A small motor turns the shell of a pet ball through one pair of spur gears. This is the gear on the motor. Distances run along the shaft from its free end, positive toward the motor.

- Shaft: 2 mm, with a flat 0.6 mm from its centre over the first 5 mm.
- Mating wheel: 48 teeth, module 0.5, 20 degrees, profile shift -0.25, at 15 mm centres. Its face runs from -0.4 to 2.6 mm.
- A housing rib stands at -1.2 mm, the motor's nose at 7.7 mm.
- Torque is 4 mN m at stall, speed up to 9,000 rpm, in both directions with frequent reversals.
- It runs in grease, indoors, and should be quiet.
- 200,000 a year.

Centres of 15 mm at module 0.5 mean 60 teeth in all, so the pinion has 12. That few would be undercut; a profile shift of +0.25 reduces this and matches the wheel's -0.25. The tooth force is only 4 mN m / 3 mm = 1.3 N, so moulded acetal carries it, runs quietly and needs no cutting.

The bore is a D. Its flat takes the torque, and the round part is 1.98 mm, a light press on the 2 mm shaft. Between bore and tooth roots, 5 mm across, 1.5 mm of wall remains. The pinion is 5.5 mm long: it covers the whole flat and goes 0.5 mm past the shaft's end, so that the wheel meshes over its full face. If it creeps outward, the housing's rib stops it after 0.7 mm. A 1 mm cone at the motor end of the bore leads the shaft in.

The model, in CadQuery:

```python
"""Pinion. z runs along the shaft toward the motor; z = 0 is the pinion's outer end, at -0.5 mm in the brief's distances."""

import math
import cadquery as cq

PLAY = 0.2
FIT = 0.1
MODULE = 0.5
PINION_TEETH = 12
SHIFT = 0.25
BACKLASH = 0.1
SHAFT_D = 2
PINION_WIDTH = 5.5
PINION_GRIP = 0.02
SHAFT_FLAT = 0.6


def tan(degrees):
    return math.tan(math.radians(degrees))


def turned(outline):
    """A solid of revolution about z from (radius, height) corners."""
    return cq.Workplane("XZ").polyline(outline).close().revolve(360, (0, 0), (0, 1))


def gear(teeth, shift, first, width):
    """Involute teeth of 20 degrees, the first at that angle."""
    pitch_r = MODULE * teeth / 2
    base, root, tip = pitch_r * math.cos(math.radians(20)), pitch_r - (1.25 - shift) * MODULE, pitch_r + (1 + shift) * MODULE
    thickness = MODULE * (math.pi / 2 + 2 * shift * tan(20)) - BACKLASH / 2

    def flank(r, way):
        pressure = math.acos(min(base / r, 1))
        half = thickness / (2 * pitch_r) + tan(20) - math.radians(20) - (math.tan(pressure) - pressure)
        return r * math.cos(half), way * r * math.sin(half)

    low = max(base, root - FIT)
    radii = [low + (tip - low) * (k / 5) ** 1.5 for k in range(6)]
    tooth = (
        cq.Workplane("XY")
        .moveTo(*flank(root - 2 * FIT, 1))
        .lineTo(*flank(low, 1))
        .spline([flank(r, 1) for r in radii[1:]], includeCurrent=True)
        .lineTo(*flank(tip, -1))
        .spline([flank(r, -1) for r in reversed(radii[:-1])], includeCurrent=True)
        .lineTo(*flank(root - 2 * FIT, -1))
        .close()
        .extrude(width)
    )
    body = cq.Workplane("XY").circle(root).extrude(width)
    for k in range(teeth):
        body = body.union(tooth.rotate((0, 0, 0), (0, 0, 1), first + k * 360 / teeth))
    return body


def make_pinion():
    bore = (SHAFT_D - PINION_GRIP) / 2
    half_flat = math.sqrt(bore**2 - SHAFT_FLAT**2)
    shaft = (
        cq.Workplane("XY")
        .moveTo(SHAFT_FLAT, -half_flat)
        .lineTo(SHAFT_FLAT, half_flat)
        .threePointArc((-bore, 0), (SHAFT_FLAT, -half_flat))
        .close()
        .extrude(PINION_WIDTH)
    )
    lead_in = turned([(0, PINION_WIDTH - 1), (SHAFT_FLAT - FIT, PINION_WIDTH - 1), (bore + PLAY, PINION_WIDTH), (0, PINION_WIDTH)])
    return gear(PINION_TEETH, SHIFT, 0, PINION_WIDTH).cut(shaft).cut(lead_in)


result = make_pinion()
```
